We need the flange that forms one port of a 100 mm ultra-high-vacuum gate valve. Measure everything from the port face. The customer's CF100 flange to ISO 3669 bolts on there, with 16 M8 bolts and a copper gasket, and the joint must allow a helium leak test.

The valve body is a flat box of 2.5 mm sheet. Its outside lies 21.5 mm below the face and its inside 24 mm below, with a 114 mm hole between. Level with the inside of the box, the flange offers a flat landing. It takes either a rubber bead 2.6 mm wide on a 106 mm mean diameter, or the rim of a 110 mm plate pressed on with up to 2.5 kN.

The clear way is 100 mm. It works at 1e-10 mbar without grease and is baked at up to 200 °C with the valve shut and 250 °C with it open. Each valve has two, so 2,000 a year.

The port side is fixed by ISO 3669, so the real choice is how the flange meets thin sheet. I turn it from a 304 ring, which welds to the body and bears the bake.

- **Spigot:** 113.8 mm across, it passes through the 114 mm hole and ends level with the inner wall. The joint can then be welded from the vacuum side, leaving no crevice there.
- **Seat:** the spigot's end is the landing, flat from 100.8 to 113.8 mm. The bead covers 103.4 to 108.6 mm, so it lies wholly on it.
- **Last cuts:** seat and knife edge are finished after welding, which removes the distortion.
- **Bolt holes:** 16 mm deep, they leave 5.5 mm of metal, so a long bolt cannot press on the sheet behind.
- **Leak test:** two grooves 5 mm wide run from the gasket recess to the rim. The bolt holes are turned half a pitch, so the grooves pass between them.

The model, in build123d:

```python
"""Port flange. The spigot passes through the shell; its end is the seat."""

from math import radians, tan
from build123d import *

FACE_TO_FACE, BORE, CF_D = 70, 100, 152
CF_PCD, CF_HOLES, CF_HOLE_DEPTH, CF_SINK = 130.3, 16, 16, 8.8
RECESS_D, KNIFE_D, KNIFE_DEPTH, FLOOR_DEPTH, FLANK = 120.6, 115.3, 0.65, 1.2, 20
LEAK_W, LEAK_DEPTH, LEAK_FROM = 5, 2, 59.7
SEAT_D = 114
SPIGOT_R, RIM_BREAK, MID = SEAT_D / 2 - 0.1, 0.4, FACE_TO_FACE / 2
BODY_H = 27
WALL = 2.5
BAR_H = MID - BODY_H / 2
KNIFE = [(RECESS_D / 2, 0), (RECESS_D / 2, -KNIFE_DEPTH - (RECESS_D - KNIFE_D) / 2 * tan(radians(FLANK))),
         (KNIFE_D / 2, -KNIFE_DEPTH), (KNIFE_D / 2 - 0.1, -FLOOR_DEPTH), (BORE / 2, -FLOOR_DEPTH)]


def turned(*outline, grooves=()):
    """A half section, less its grooves, revolved about z."""
    with BuildPart() as p:
        with BuildSketch(Plane.XZ):
            with BuildLine():
                Polyline(*outline, close=True)
            make_face()
            for z, width, root in grooves:
                with Locations((root / 2, z)):
                    Rectangle(root, width, align=(Align.MIN, Align.CENTER), mode=Mode.SUBTRACT)
        revolve(axis=Axis.Z)
    return p.part


def leak_grooves():
    with BuildSketch() as s:
        with PolarLocations(LEAK_FROM, 2):
            RectangleRounded(25, LEAK_W, 2.2, align=(Align.MIN, Align.CENTER))
    return s.sketch


seat = -BAR_H - WALL
with BuildPart() as p:
    add(turned(*KNIFE, (BORE / 2, seat + RIM_BREAK), (BORE / 2 + RIM_BREAK, seat), (SPIGOT_R, seat), (SPIGOT_R, -BAR_H),
               (CF_D / 2, -BAR_H), (CF_D / 2, -RIM_BREAK), (CF_D / 2 - RIM_BREAK, 0)))
    with PolarLocations(CF_PCD / 2, CF_HOLES, 180 / CF_HOLES):
        CounterSinkHole(4, CF_SINK / 2, CF_HOLE_DEPTH, 90)
    extrude(leak_grooves(), -LEAK_DEPTH, mode=Mode.SUBTRACT)

result = p.part
```
